The front half of a robot vacuum's round top needs a cover that the user lifts off by hand, without tools; 100,000 are needed a year. From the robot's centre on the floor, with x to the rear and z up, it stands on a deck at z 75, stays below z 80 and within radius 163.4, meets a rear lid at x -23 with a 0.4 mm seam, which draft opens to 0.67 mm at the top, and surrounds a bezel (front edge x -103, sides y ±126, top z 79.2) and a key panel of 33 x 32 mm at x -128. The deck offers magnets, 5 mm across with tops at z 76.2, at (-116, ±100), and 4.2 mm holes at (-40, ±146). Bumper tabs and spring pads up to z 77.1 move by 3 mm beneath it at (-153, ±22), (-60, ±144) and (-143, ±72). Fixed screw heads stand over the tabs, up to z 78.15, and at (-153.5, ±37), (-84, ±125.5) and (-107, ±50), up to z 78. The bumper's rim, with its top at z 77.6, surrounds the cover at radius 163.4 when pushed in, and stands 3 mm further ahead at rest.

The cover has to come off with a fingertip and go back in the same place. I mould it in PC-ABS, which is tough and takes its finish from the mould.

The plate is 1.6 mm thick, with its underside at z 78.2, 1.1 mm over the bumper's tabs. Over the heads of their screws a flat underside would leave only 0.05 mm, less than moulded parts hold, so the cover might stand on the heads and rock. A pocket over each of these four heads, 9 mm across and 0.3 mm deep, makes that 0.35 mm. The heads at (-107, ±50) would have barely 0.2 mm, which so wide a plate may not hold either; pockets 6 mm across and 0.2 mm deep give them nearly 0.4 mm. The other four heads end at z 77.4 and need none. A 0.9 mm skirt carries the plate on the deck, and is cut away where tabs, springs and screw heads need room. The plate overhangs the skirt by 2.5 mm: that is the lip for the finger. At the nose the bumper's rim leaves a slot of 3.9 mm in front of it, which takes only a fingernail; with the rear lid off, a fingertip lifts the cover by its edge at the seam.

Two tapered pegs, 4 mm at the root, drop into the deck's holes and locate it. They are cored, which makes sink marks on the show face fainter. Two seats hold 5 x 2 mm magnets that meet those in the deck.

To keep sink marks off the show face, walls under a 1.6 mm plate should be no thicker than about 0.95 mm at the root. A skirt as thick as the plate would miss that by 0.65 mm, seats 7.6 mm across, with walls of 1.25 mm, by 0.3 mm, and pegs with 2 mm cores, with walls of 1.07 mm, by 0.12 mm. So the skirt has 0.9 mm, as have the seats, which are 6.9 mm across, and cores of 2.4 mm leave the pegs 0.87 mm.

Beside the bezel the top slopes down to z 79.2, so no step catches dirt. The gaps round bezel and keys are 0.2 mm.

The part in CadQuery (millimetres):

```python
"""Front cover."""

import cadquery as cq

HEIGHT = 79.8
THIN = 1.6
RIB = 0.9  # walls under the plate; thicker ones would leave sink marks on its face
DRAFT = 0.6
DECK = 72
PLATE = 3  # thickness of the deck
DECK_TOP = DECK + PLATE
LID_UNDER = HEIGHT - THIN
LID_RADIUS = 162.5
LID_LIP = 2.5  # the covers overhang their skirts, so that a fingertip lifts them
SEAM_X, SEAM = -23, 0.4
BEZEL = [(-103, 103, 14), (-103, -103, 14), (-89, -126, 12), (-9, -126, 12), (7, -98, 14), (7, 98, 14), (-9, 126, 12), (-89, 126, 12)]
BEZEL_TOP = 79.2
KEYS_X = -128
KEYS = [(-13.5, -16, 4), (13.5, -16, 4), (17, 0, 30), (13.5, 16, 4), (-13.5, 16, 4), (-17, 0, 30)]
SHELL_POSTS = [(x, s * y) for x, y in ((-153.5, 37), (-84, 125.5), (32, 154.8), (149, 52.5)) for s in (-1, 1)]
FRONT_MAGNETS = [(-116, -100), (-116, 100)]
FRONT_PEGS = [(-40, -146), (-40, 146)]
MAGNET_D, MAGNET_H = 5, 2
BUMPER_TABS = [(x, s * y) for x, y in ((-153, 22), (-60, 144)) for s in (1, -1)]
TAB_HALF = 7
BUMPER_SPRING_Y = 72
BEZEL_SCREWS = [(-107, -50), (-107, 50)]
HEAD_POCKETS = [(BUMPER_TABS, 9, 0.3), (BEZEL_SCREWS, 6, 0.2)]  # in the underside, over screw heads: places, diameter and depth


def level(z):
    """A workplane at height z."""
    return cq.Workplane("XY", origin=(0, 0, z))


def outline(points, z, inset=0):
    """A wire at height z: the convex, counterclockwise polygon of corners (x, y, radius), drawn in by inset."""
    spots = [cq.Vector(x, y) for x, y, _ in points]
    path = level(z)
    for k, spot in enumerate(spots):
        r = points[k][2]
        come = (spot - spots[k - 1]).normalized()
        go = (spots[(k + 1) % len(spots)] - spot).normalized()
        outward = (come - go).normalized()
        normals = cq.Vector(come.y, -come.x), outward, cq.Vector(go.y, -go.x)
        centre = spot - outward * (r / outward.dot(normals[2]))
        start, middle, end = [(p.x, p.y) for p in (centre + n * (r - inset) for n in normals)]
        path = path.lineTo(*start) if k else path.moveTo(*start)
        path = path.threePointArc(middle, end)
    return path.close()


def top_cover():
    """The round plate with its skirt, from which both covers are cut."""
    skirt = LID_RADIUS - LID_LIP
    plate = (
        cq.Workplane("XZ")
        .polyline([
            (0, LID_UNDER),
            (skirt - RIB, LID_UNDER),
            (skirt - RIB + 0.1, DECK_TOP),
            (skirt - 0.1, DECK_TOP),
            (skirt, LID_UNDER),
            (LID_RADIUS, LID_UNDER),
            (LID_RADIUS - 0.05, HEIGHT),
            (0, HEIGHT),
        ])
        .close()
        .revolve(360, (0, 0, 0), (0, 1, 0))
        .faces(">Z").edges().fillet(0.8)
    )
    return plate.cut(level(DECK).pushPoints(SHELL_POSTS).circle(4).extrude(LID_UNDER - DECK))  # gaps for the shell's screws


def cover_fixings(cover, magnets, pegs):
    """Magnet seats and locating pegs."""
    return (
        cover
        .union(level(LID_UNDER - MAGNET_H + 0.1).pushPoints(magnets).circle((MAGNET_D + 0.1) / 2 + RIB).extrude(MAGNET_H - 0.1))
        .union(level(LID_UNDER).pushPoints(pegs).circle(2).extrude(DECK - LID_UNDER, taper=DRAFT))
        .cut(level(DECK_TOP).pushPoints(magnets).circle((MAGNET_D + 0.1) / 2).extrude(LID_UNDER - DECK_TOP))
        .cut(level(DECK).pushPoints(pegs).circle(1.2).extrude(LID_UNDER - DECK, taper=DRAFT))
    )


def make_front_cover():
    beyond_seam = (
        cq.Workplane("XZ")
        .polyline([(SEAM_X - SEAM / 2, 70), (180, 70), (180, 81), (SEAM_X - SEAM / 2 - 0.15, 81)])
        .close()
        .extrude(180, both=True)
    )
    bevel = cq.Solid.makeLoft(
        [outline(BEZEL, BEZEL_TOP - 0.1, 0.5).val(), outline(BEZEL, HEIGHT + 0.2, -4.5).val()], True
    )
    cover = (
        top_cover()
        .cut(beyond_seam)
        .cut(outline(BEZEL, DECK, -0.2).extrude(HEIGHT - DECK))
        .cut(bevel)
        .cut(outline(KEYS, DECK, -0.2).extrude(HEIGHT - DECK).translate((KEYS_X, 0, 0)))
    )
    # the bumper's tabs and spring pads pass here
    reliefs = [
        (-160, BUMPER_TABS[0][1] + 2, 20, 2 * TAB_HALF + 9),
        (-60, 153, 20, 28),
        (-144, BUMPER_SPRING_Y, 24, 12),
    ]
    for x, y, length, width in reliefs:
        cover = cover.cut(level(DECK).pushPoints([(x, -y), (x, y)]).rect(length, width).extrude(LID_UNDER - DECK))
    for spots, d, depth in HEAD_POCKETS:
        cover = cover.cut(level(DECK_TOP).pushPoints(spots).circle(d / 2).extrude(LID_UNDER + depth - DECK_TOP))
    return cover_fixings(cover, FRONT_MAGNETS, FRONT_PEGS)


result = make_front_cover()
```
